- Top plate of a pole that holds a sonar or sounder in the water under a survey boat. The same plate must suit both poles: one 30 mm square, one 25 mm round, each welded on centrally.
- Datum: the pole's axis, x forward. The plate lies against the underside of a ledge that reaches x = ±25.
- The ledge has two captive M6 threads at y = ±35. Neighbouring nuts leave y = ±60 free.
- The sounder's cable goes up through the middle with its 15 mm plug already moulded on.
- Water drag: 25 N fore and aft, 350 mm below the plate.
- Removed for transport; salt water.
- 60 a year.

Drag tips the pole with 25 x 0.35 = 8.8 N m. Both screws lie on the cross axis, so the plate levers on its front or rear edge, 20 mm away, and each screw takes about 220 N. That is little for M6.

The plate is 40 x 92. The 40 leaves 5 mm on each side of the square pole for a weld, and stays on the ledge. At ±35 the screws' axes are 20 from that pole's faces, enough for a washer and a key. A central 18 mm hole passes the plug.

Strength would allow less than 8 mm of thickness; the rest keeps the face flat while the pole is welded on. The outline is flat and plain, so I cut it by laser from 5052, a good alloy for welding and salt water.

The model, in CadQuery:

```python
"""Pole flange."""

import cadquery as cq

PLUG_WAY = 18
POLE_FLANGE = (40, 92, 8)
POLE_SCREW_Y = 35
CLEAR = {3: 3.4, 4: 4.5, 5: 5.5, 6: 6.6, 8: 9}
SIDES = (-1, 1)


def plate(length, width, thickness, radius, *holes, middle=(0, 0)):
    """A rounded plate on z = 0; each entry of holes is a diameter and its places."""
    blank = (
        cq.Workplane("XY")
        .center(*middle)
        .rect(length, width)
        .extrude(thickness)
        .edges("|Z")
        .fillet(radius)
    )
    for diameter, places in holes:
        blank = blank.cut(
            cq.Workplane("XY").pushPoints(places).circle(diameter / 2).extrude(thickness)
        )
    return blank


result = plate(*POLE_FLANGE, 6, (CLEAR[6], [(0, side * POLE_SCREW_Y) for side in SIDES]), (PLUG_WAY, [(0, 0)]))
```
